- Holds both plug-in legs of a toy drone under its belly. The legs come off for packing.
- Datum: the belly's flat underside, midway between the legs; x sideways, y to the rear.
- Legs: 4.5 mm tube, leaning outward by 27°. Their axes meet the belly at x ±23.35, and each tube begins 4 mm down its axis. A 1.4 mm screw crosses each leg 7 mm down.
- Belly: a thin wall with bosses for 1.7 mm screws at (±23.2, ±7), and locating holes of about 2.2 mm at (±12, −1.4).
- Between x ±15, other equipment leaves only y −5.7 to +1.0.
- Load: 5 N upward on any one foot, at x ±58, y ±35.
- The moulder's slides draw only square to one another.
- 50,000 a year.

A foot 35 mm outside its screws tries to splay the leg. The belly is thin, so that moment should stay within this part: both sockets are one ABS moulding, joined by a bar.

The bar has to pass a 6.7 mm gap. It is a channel 4 mm wide and 7 mm high with 1.2 mm walls. Its stress is 5 × (58 − 23.2) / 26 = 7 MPa.

Each socket is 7.6 mm across and runs 12.5 mm down the leg's axis, so it holds 8.5 mm of tube. A lug on its front gives the cross screw more thread. Feet before and behind each socket take the belly's screws, 14 mm apart, against fore-and-aft tipping. Two pegs locate the part, and pockets core out the sockets' thick roots.

No slide can draw at 27°. The sockets are therefore cored roughly, then drilled to 4.6 mm in a jig, which also gives a straighter fit than draft would.

The part in build123d (millimetres):

```python
"""Leg bridge. Both leg sockets, each with a lug for its cross screw and two feet, on a channel that lies across the belly."""

import math
from build123d import *

SEAM_Z = 83.5
WALL = 1
DRAFT = 0.6
BIG_CLEAR = 2.1
SMALL_PILOT = 1.1
SMALL_BOSS = 3.0
BELLY_Z = -8
LEG_Y = 2
LEG_LEAN = 27
SKID_X = 58
PAD_D = 15
LEG_SPAN = (SEAM_Z + BELLY_Z - PAD_D / 2) / math.cos(math.radians(LEG_LEAN))
LEG_X = SKID_X - LEG_SPAN * math.sin(math.radians(LEG_LEAN))
SOCKET_D, SOCKET_L, LEG_BORE = 7.6, 12.5, 4.6
BRIDGE_H, BRIDGE_W, BRIDGE_T = 7, 4, 1.2  # a channel joins the two sockets, and takes the legs' splaying moment
FOOT_X, FOOT_Y, FOOT_W, FOOT_T = 23.2, 7, 7.4, 2.4  # a foot before and behind each socket takes its screw
BRIDGE_PEGS, BRIDGE_PEG = [(12, -1.4), (-12, -1.4)], 2
BRIDGE_POCKETS, POCKET_D, POCKET_DEPTH = [(24.6, 0), (-24.6, 0)], 2.8, 4.8  # they core out the sockets' roots
LEG_INSET, LUG_INSET, LUG_L = 4, 3, 4.8
BRIDGE_SCREWS = [(s * FOOT_X, LEG_Y + y) for s in (1, -1) for y in (FOOT_Y, -FOOT_Y)]
BASE = (Align.CENTER, Align.CENTER, Align.MIN)


def pin(d, start, end, mode=Mode.ADD, draft=DRAFT):
    """A boss or cored hole along z, d across at start and widening by its draft toward end."""
    radii = [d / 2, d / 2 + abs(end - start) * math.tan(math.radians(draft))]
    with Locations((0, 0, min(start, end))):
        Cone(*(radii if end > start else radii[::-1]), abs(end - start), align=BASE, mode=mode)


def bore(d, start, end, mode=Mode.SUBTRACT):
    """A seat or short hole along z, without draft."""
    with Locations((0, 0, min(start, end))):
        Cylinder(d / 2, abs(end - start), align=BASE, mode=mode)


def faceted(corners, wall=0):
    """The convex block on these corners; with a wall, the room inside it, open at z = 0."""
    with BuildPart() as block:
        ConvexPolyhedron(corners)
        for face in block.faces() if wall else ():
            if abs(face.center().Z) > 1e-6:
                split(bisect_by=Plane(face).offset(-wall), keep=Keep.BOTTOM)
    return block.part


def leg_sockets():
    """Each leg runs down along z from its place on the belly."""
    return [Pos(s * LEG_X, 0) * Rot(0, 180 - s * LEG_LEAN, 0) for s in (1, -1)]


def channel_block(top, bottom, start, end):
    """A bar from one leg's axis to the other's, between these depths under the belly; it widens by its draft from y = start to end."""
    grow, splay = abs(end - start) * math.tan(math.radians(DRAFT)), math.tan(math.radians(LEG_LEAN))
    return faceted([(s * (LEG_X + depth * splay), y, -depth) for y, g in ((start, 0), (end, grow)) for depth in (top - g, bottom + g) for s in (1, -1)])


def leg_bore():
    """A drilled socket with its lead-in."""
    with BuildPart() as hole:
        with BuildSketch(Plane.XZ):
            r = LEG_BORE / 2
            Polygon((0, LEG_INSET - 0.6 * r), (r, LEG_INSET), (r, SOCKET_L - 0.3), (r + 0.3, SOCKET_L), (0, SOCKET_L), align=None)
        revolve(axis=Axis.Z)
    return hole.part


front, slope = BRIDGE_T / 2 - BRIDGE_W, math.tan(math.radians(DRAFT))
foot = [(0, FOOT_W / 2), (FOOT_Y + 1.2, FOOT_W / 2 - 0.6), (FOOT_Y + 2.6, FOOT_W / 2 - 2)]
with BuildPart() as bridge:
    add([channel_block(-1, BRIDGE_H, y, 0) for y in (front, BRIDGE_T / 2)])
    add(channel_block(BRIDGE_T, BRIDGE_H - BRIDGE_T, -BRIDGE_T / 2, front), mode=Mode.SUBTRACT)
    with Locations((FOOT_X, 0), (-FOOT_X, 0)):
        add(faceted([(i * half, j * y, z) for y, half in foot for z in (1, (y - FOOT_Y) * slope - FOOT_T) for i in (1, -1) for j in (1, -1)]))
    with Locations(*leg_sockets()):
        bore(SOCKET_D, -3, SOCKET_L, Mode.ADD)
        with Locations(Plane.XZ), Locations((0, LEG_INSET + LUG_INSET)):
            pin(SMALL_BOSS + 0.4, LUG_L, 0, draft=1)
            bore(SMALL_PILOT, -LUG_L, LUG_L)
        add(leg_bore(), mode=Mode.SUBTRACT)
    split(bisect_by=Plane.XY, keep=Keep.BOTTOM)
    with Locations(*BRIDGE_POCKETS):
        pin(POCKET_D, -POCKET_DEPTH, 0, Mode.SUBTRACT, 1)
    with Locations(*BRIDGE_PEGS):
        pin(BRIDGE_PEG - 0.3, WALL, 0, draft=8)
    with Locations(*[(x, y - LEG_Y) for x, y in BRIDGE_SCREWS]):
        bore(BIG_CLEAR, -FOOT_T - 0.1, 0)

result = bridge.part
```
